A 4 kg camera slides from the front into a 64 mm bore on a sewer crawler. Please design the catch that drops into the notch in its top, reaching 2 to 3 mm into the bore, and that a gloved finger can lift clear.

Datum: bore axis at the cradle's front face; x sideways, y aft, z up, in mm. The catch turns on a fore-and-aft sleeve, 4.5 diameter and 10 long, at x = 12.5, z = 37. Its pocket spans y = 3 to 13, widening to 23.5 beyond x = 15.5. The floor is at z = 33 out to x = 12, then falls 1 in 2. The opening into the bore spans x = −7 to 4.5. The cradle's top is flat at z = 43 to x = 23, then slopes down at 30 degrees; nothing may stand above it. A torsion spring round the sleeve, 7 across and 4.8 wide with 8.5 legs, pushes the catch shut. It works in sewage; 300 a year.

I make it a rocker: press the outer end and the nose rises. It is milled from 303 stainless, since it lives in sewage and is too small and too few for a casting tool.

The nose ends at z = 29.7, 2.3 mm inside the bore. A 15 degree swing lifts its lowest corner to about z = 32.7, clear of the camera, and there the heel meets the sloping floor as a stop. Shut, the arm rests on the flat floor, so the spring never presses the nose on the camera. A 2.5 mm chamfer on the nose's front edge lets an incoming camera push it up.

The arm is 9.4 mm wide in its 10 mm pocket. The pad widens to 19 mm for a glove and reaches 19 mm from the pivot. Its top follows the cradle's flat and slope, so nothing catches. A 6 mm slot, open below, houses the spring under a 1.7 mm roof.

CAD program (CadQuery, mm):

```python
"""Latch. x and z are taken from its pivot, y from the cradle's front face; y runs aft, z up."""

import cadquery as cq
from math import cos, radians, sin, tan

CRADLE_TOP = 43
CRADLE_FLAT = 23
CRADLE_SLOPE = 30
PIVOT = (12.5, 37)
LATCH_SWING = 15
SLEEVE_D = 4.5
POCKET_FLOOR = 33
POCKET_R = 2
FLOOR_KNEE = 12
FLOOR_FALL = 0.5
NOSE_X, NOSE_Z, NOSE_LEAD, PAD_X, PAD_T, HEEL_X = (-4, 2), 29.7, 2.5, (18.5, 31.5), 4, 20
LATCH_Y, LATCH_R = (3.3, 12.7, 22.3), 1.6
SPRING_SLOT_X, SPRING_SLOT_Y, SPRING_ROOF = (6.5, 24), (5, 11), 41.3


def block(x, y, z):
    return cq.Workplane(origin=(x[0], y[0], z[0])).box(
        x[1] - x[0], y[1] - y[0], z[1] - z[0], centered=False
    )


def across(y):
    """A sketch plane square to the crawler's length, with x and z as its axes."""
    return cq.Workplane("XZ", origin=(0, y, 0))


def cradle_edge(x):
    return CRADLE_TOP - (x - CRADLE_FLAT) * tan(radians(CRADLE_SLOPE))


def pocket_floor(x):
    return POCKET_FLOOR - FLOOR_FALL * (x - FLOOR_KNEE)


def rel(x, z):
    return x - PIVOT[0], z - PIVOT[1]


def swing(x, z, angle):
    a = radians(angle)
    return x * cos(a) - z * sin(a), x * sin(a) + z * cos(a)


heel = swing(*rel(HEEL_X, pocket_floor(HEEL_X)), LATCH_SWING)  # meets the floor when the pad is pressed
throat, knee = rel(NOSE_X[1], POCKET_FLOOR), rel(PIVOT[0] + 2, POCKET_FLOOR + 0.2)
side = [
    rel(NOSE_X[0], NOSE_Z),
    rel(NOSE_X[1], NOSE_Z),
    throat,
    rel(PIVOT[0] - 1, POCKET_FLOOR),
    knee,
    heel,
    rel(PAD_X[1], cradle_edge(PAD_X[1]) - PAD_T),
    rel(PAD_X[1], cradle_edge(PAD_X[1])),
    rel(CRADLE_FLAT, CRADLE_TOP),
    rel(NOSE_X[0], CRADLE_TOP),
]
mid_y = (LATCH_Y[0] + LATCH_Y[2]) / 2

latch = (
    across(LATCH_Y[0])
    .polyline(side)
    .close()
    .extrude(-(LATCH_Y[2] - LATCH_Y[0]))
    .edges("|Y")
    .edges(
        cq.selectors.NearestToPointSelector((throat[0], mid_y, throat[1]))
        + cq.selectors.NearestToPointSelector((knee[0], mid_y, knee[1]))
    )
    .fillet(LATCH_R)
    .cut(block((-20, PAD_X[0] - PIVOT[0]), LATCH_Y[1:], (-10, 10)))
)
latch = latch.edges("|X").edges("<Z").edges("<Y").chamfer(NOSE_LEAD)

spring_roof = SPRING_ROOF - PIVOT[1]
spring_slot = block(
    (SPRING_SLOT_X[0] - PIVOT[0], SPRING_SLOT_X[1] - PIVOT[0]),
    SPRING_SLOT_Y,
    (spring_roof - 15, spring_roof),
).edges("|Z").fillet(POCKET_R + 0.2)
sleeve_hole = across(LATCH_Y[0]).circle((SLEEVE_D + 0.1) / 2).extrude(-(LATCH_Y[1] - LATCH_Y[0]))

result = latch.cut(spring_slot).cut(sleeve_hole)
```
